Our quadcopter's propellers have two folding blades each. Two equal plates, one below and one above the blades, hold them on the motor. Please design the plate. There are eight on an aircraft, so 1,200 a year.

From the rotor's axis: the motor has a 5 mm shaft end that stands 4 mm proud and two M3 threads 7 mm either side. Each blade turns about an M3 screw 19 mm out, on the line square to those threads. Its root is 14 mm wide. Spacer sleeves on all four screws keep the plates 7 mm apart. At 7,000 rpm each blade pulls outward with about 600 N and lifts with 12.5 N, which acts 117 mm beyond its screw. The propeller must run true. Rain and grit are normal.

Each plate takes half of the 600 N. The blade's lift adds a couple: 12.5 × 117 = 1,460 N mm, over the 9 mm between the plates' middles, is another 162 N. The worst-loaded plate thus carries about 460 N. At the blade's screw a plate 14 mm wide and 2 mm thick has (14 - 3.2) × 2 = 21.6 mm² left, so it sees 21 MPa. Aluminium 5052-H32 yields near 190 MPa, which leaves room for fatigue.

The outline is a bar with round ends, as wide as the blade's root. It swells to a 23 mm disc in the middle, since three holes lie side by side there, and 6 mm fillets join the two.

A laser cuts the outline, which needn't be exact. All five holes are drilled in one jig, because they decide whether the propeller runs true: 5.1 mm on the shaft, 3.2 mm for the screws. The plate is then tumbled and anodised against the rain.

CAD program (CadQuery, mm):

```python
"""Hub plate."""

import cadquery as cq

HUB_T = 2
PIVOT_R = 19
HUB_SCREW_R = 7
ROOT_W = 14


def span(half, middle=0):
    return (middle - half, middle + half)


PIVOTS, HUB_SCREWS = [(x, 0) for x in span(PIVOT_R)], [(0, y) for y in span(HUB_SCREW_R)]
HUB_HOLES = {3.2: PIVOTS + HUB_SCREWS, 5.1: [(0, 0)]}

plate = (
    cq.Workplane("XY")
    .slot2D(2 * PIVOT_R + ROOT_W, ROOT_W)
    .extrude(HUB_T)
    .union(cq.Workplane("XY").circle(HUB_SCREW_R + 4.5).extrude(HUB_T))
    .edges("|Z")
    .filter(lambda e: abs(e.Center().x) < PIVOT_R - 1 and abs(e.Center().y) > 1)
    .fillet(6)
)
for d, places in HUB_HOLES.items():
    plate = plate.faces(">Z").workplane(origin=(0, 0, 0)).pushPoints(places).hole(d)

result = plate
```
